A small robot's drive wheel hangs on one side of its gear case, and this axle joins it to the last gear. Distances run along the axis from the motor's mounting face, positive toward the gears.

- Wheel hub: plastic bore 3.55 mm, from −15.7 to −7.0; its end face is at −6.5.
- Bearing bush: bore 4.00 mm, from −6.2 to 1.8.
- Gear: plastic bore 3.92 mm, from 8.3 to 12.8.
- Neighbouring gear: its teeth pass 2.7 mm from the axis, from 4.9 to 7.6.
- Far bearing: a 3.05 mm hole in the case cover, from 13.1 to 14.8.
- Torque from gear to hub: 0.3 N m peak, in both directions.
- Worst wheel load: 22 N across the axis at −9.
- The axle must locate the gear and limit its own end play.
- Household dust and damp; 120,000 a year.

At 120,000 a year, turning would waste time and steel, so the axle is cold headed from stainless 304. Both ends are extruded down and a 4.8 mm collar is upset between them. Only the 3.97 mm journal needs grinding, for 0.03 mm of clearance in the bush.

The collar runs from 2.1 to 8.3 and clears the neighbouring gear's teeth by 0.3 mm. One face stops the gear, and the other stays 0.3 mm from the bush. The hub's end closes the other side with another 0.3 mm. To let it get there, the 2.9 mm tip starts at 12.7, so that the taper before it stays 0.1 mm short of the cover's hole. If the tip started at 13, the taper would meet the hole's edge after 0.24 mm, and sooner with the tip off centre.

The seats, 3.6 mm for the hub and 4 mm for the gear, are knurled to carry torque into plastic. The hub seat is the weakest: 16 × 300 / (π × 3.6³) = 33 MPa in shear. The wheel load acts only 2.8 mm outside the bush, so bending there is 62 / 4.6 = 13 MPa. A 2.9 mm tip runs in the cover and steadies the gear.

CAD program (CadQuery, mm):

```python
"""Axle. The knurls on the seats of hub and gear are not drawn."""

import cadquery as cq

AXLE = ((3.6, -15, -6.7), (3.97, -6.3, 2.1), (4.8, 2.1, 8.3), (4, 8.3, 12), (2.9, 12.7, 14.6))  # diameter, from, to; the last taper stays clear of the cover's hole


def turned(*corners):
    """A profile of (r, z), revolved about z; its seam lies at the rear."""
    return cq.Workplane("YZ").polyline(corners).close().revolve(360, (0, 0), (0, 1))


result = (
    turned((0, AXLE[0][1]), *[(d / 2, z) for d, *ends in AXLE for z in ends], (0, AXLE[-1][2]))
    .faces("<Z or >Z")
    .edges()
    .chamfer(0.3)
)
```
